- Keeps the sea out between a boat's transom and a flat seal plate screwed to its outside, round a waterjet pump.
- Datum: the pump's axis, seen from aft, x to starboard and y up.
- Transom: flat, painted, with a 276 mm hole.
- Seal plate: bore 268.4 mm. Eight M6 screws on a 312 mm circle, the first 22.5 degrees from x. The plate is centred on the pump before it is tightened, so it may sit up to 2 mm off.
- Two rod glands, 72 mm across, lie on the same face at (115, 146) and (-155, 108) mm.
- Sea water outside at less than 10 kPa; oily bilge water inside.
- Forty a year.

Oil in the bilge rules out EPDM, so the gasket is nitrile rubber, cut flat from 1 mm sheet. The screws squeeze it to about 0.85 mm.

A plain ring wide enough to take the screws would run into the rod glands. The outline is therefore a 296 mm disc with a 24 mm ear round each screw. That clears the glands by 1.6 mm at the closest ear and 1.9 mm at the disc.

The bore equals the transom's hole, 276 mm, which leaves a sealing band 10 mm wide between the ears. The holes are 6.6 mm, close round the M6 screws, so the screws hold the gasket in place while the plate above it is still being centred.

CAD program (CadQuery, mm):

```python
"""Seal gasket."""

import math
import cadquery as cq


def sin(a):
    return math.sin(math.radians(a))


def cos(a):
    return math.cos(math.radians(a))


def circle(pcd, count, first=0):
    return [(pcd / 2 * cos(first + 360 * k / count), pcd / 2 * sin(first + 360 * k / count)) for k in range(count)]


CLEAR = {4: 4.5, 5: 5.5, 6: 6.6, 8: 9, 10: 11, 12: 13.5}  # clearance holes by thread
SEAL_T = 1
SEAT_HOLE = 276
SEAL_PLATE_D = 296
SEAL_EAR_D = 24
SEAL_HOLES = circle(312, 8, 22.5)


def eared_ring(bore, hole, t):
    """The gasket's outline, which clears the rod glands."""
    plate = cq.Workplane("XY").circle(SEAL_PLATE_D / 2).extrude(t)
    ears = cq.Workplane("XY").pushPoints(SEAL_HOLES).circle(SEAL_EAR_D / 2).extrude(t)
    return (
        plate.union(ears)
        .edges("|Z")
        .filter(lambda e: abs(math.hypot(e.Center().x, e.Center().y) - SEAL_PLATE_D / 2) < 0.01 and abs(e.Center().y) > 1)
        .fillet(6)
        .faces(">Z")
        .workplane(origin=(0, 0, 0))
        .hole(bore)
        .pushPoints(SEAL_HOLES)
        .hole(hole)
    )


result = eared_ring(SEAT_HOLE, CLEAR[6], SEAL_T)
```
